A frame crosses the inside of a small unmanned boat, ahead of its transom, and keeps the hull's section in shape. Hull and deck are ASA skins. Heights count from the sheer, widths from the centre line.

- Inner section: keel at −285 mm, bottom rising 4° outward; sides 504 mm out at height 0, closing in 5° downward and 19° upward; deck underside at +127 mm. Inside radii are 24 mm at the chine and 20 mm at the deck.
- Load: 400 N down at the rail, 550 mm out, taken wholly here.
- Bilge water must pass along the keel.
- A bilge pump, 112 mm wide over its bracket, stands behind at −282 to −182 mm. It must come out forward by hand.
- On each side a cable passes at 120 mm out, +40 mm; one has a 22 mm plug.
- 20 a year.

The frame has to swell with the skins it is bonded to, so it is ASA, cut from 6 mm sheet. Its outline stays 0.3 mm inside each side. Straight cuts at chine and deck edge clear the skins' radii.

The pump decides the large opening: 150 mm wide and 250 high, centred 50 mm below the sheer, with 60 mm corners. It passes the 112 mm bracket and a forearm. Two 40 mm holes take the cables and the plug, and a 15 mm radius notch at the keel lets water through.

The opening leaves 52 mm of sheet above it and 95 mm below, with centres 324 mm apart. If the frame carried the whole 400 × 0.55 = 220 N m there, each strip would take 680 N. That is 2.2 MPa in the upper one, far below what ASA bears.

The model, in FreeCAD:

```python
"""Stern bulkhead."""

import math
import FreeCAD as App
import Part
from FreeCAD import Vector

SIDES = (1, -1)
WALL = 5
DECK_WALL = 4
HALF_BEAM = 550  # the flange's edge, seen from above
FLANGE_W = 41
FLARE = 5
DEPTH, DEADRISE = 290, 4  # a wide, nearly flat bottom gives the stability that a swimmer on the rail needs
CHINE_R = 24
DECK_AT_BOW = 62
DECK_SLOPE = 1.85
TUMBLEHOME = 19
CREST_R = 20
BULKHEAD_Y, BULKHEAD_T, CABLE_HOLE, CABLE_HOLE_AT = (880, 1060, 2150), 6, 40, (120, 40)
STERN_HAND_HOLE = (150, 250)
STERN_HAND_HOLE_Z = -50


def cos(angle):
    return math.cos(math.radians(angle))


def tan(angle):
    return math.tan(math.radians(angle))


PLUG_INSET = FLANGE_W + WALL


def keel_line(x):
    """Height of the bottom's inner face."""
    return WALL - DEPTH + abs(x) * tan(DEADRISE)


def side_line(z):
    """Half the width between the sides' inner faces, where the sides run straight to the stern."""
    return HALF_BEAM - PLUG_INSET + z * tan(FLARE)


def deck_line(y):
    """Height of the deck's inner face."""
    return DECK_AT_BOW + y * tan(DECK_SLOPE) - DECK_WALL / cos(DECK_SLOPE)


def bulkhead(y):
    """Fitted at its forward face, with a limber hole at the keel."""
    half, slope = side_line(0) - 0.3, tan(FLARE)
    chine = (half + slope * keel_line(0)) / (1 - slope * tan(DEADRISE))
    top = deck_line(y)
    crest = half - top * tan(TUMBLEHOME)
    rim = [
        (0, keel_line(0)),
        (chine - CHINE_R, keel_line(chine - CHINE_R)),
        (chine + CHINE_R * slope, keel_line(chine) + CHINE_R),
        (half, 0),
        (crest + CREST_R * tan(TUMBLEHOME), top - CREST_R),
        (crest - CREST_R, top),
    ]
    points = [Vector(x, z, 0) for x, z in rim + [(-x, z) for x, z in rim[:0:-1]]]
    plate = Part.Face(Part.makePolygon(points + points[:1])).extrude(Vector(0, 0, BULKHEAD_T))
    holes = [Part.makeCylinder(15, BULKHEAD_T + 2, Vector(*rim[0], -1))]
    for k in SIDES:
        holes.append(Part.makeCylinder(CABLE_HOLE / 2, BULKHEAD_T + 2, Vector(k * CABLE_HOLE_AT[0], CABLE_HOLE_AT[1], -1)))
    return plate.cut(holes)


def make_stern_bulkhead():
    width, height = STERN_HAND_HOLE
    hand_hole = Part.makeBox(width, height, BULKHEAD_T + 2, Vector(-width / 2, STERN_HAND_HOLE_Z - height / 2, -1))
    corners = [e for e in hand_hole.Edges if e.BoundBox.ZLength > BULKHEAD_T]
    hand_hole = hand_hole.makeFillet(60, corners)  # to the pump
    return bulkhead(BULKHEAD_Y[2]).cut(hand_hole)


result = make_stern_bulkhead()
Part.show(result)
```
